- Three of these carry a telescope's glass mirror on its metal support. The glass must not touch metal or be strained.
- The mirror weighs 2.5 kg, is 203 mm across and has a flat back.
- Measured from the mirror's axis, each pad is centred 72 mm out on an arm of the support. The arm's flat top is 13.7 mm wide.
- Clips fixed to the support leave 3 mm between arm and glass.
- The telescope points from level to straight up, where the pads take the full weight.
- Night air from -5 to 35 °C, with dew.
- Yearly need: 9,000.

The glass needs a seat that gives a little, so that a high spot on the casting does not bend it, yet does not creep and tilt the mirror. Cork does this and grips the glass as well.

Each pad is a disc 12 mm across and 3 mm thick. The thickness fills the space under the glass, so the clips only just touch it. The diameter leaves nearly 1 mm of the arm free on each side, which allows for gluing by hand.

With the telescope upright each pad carries 24.5 N/3 = 8.2 N on 113 mm², or 0.07 MPa. A plain disc needs no orientation, and at 9,000 a year it is blanked from sheet.

The model, in OpenSCAD:

```openscad
// Cork pad.

$fn = 96;

CORK_T = 3;
CORK_D = 12;

cylinder(h = CORK_T, d = CORK_D);
```
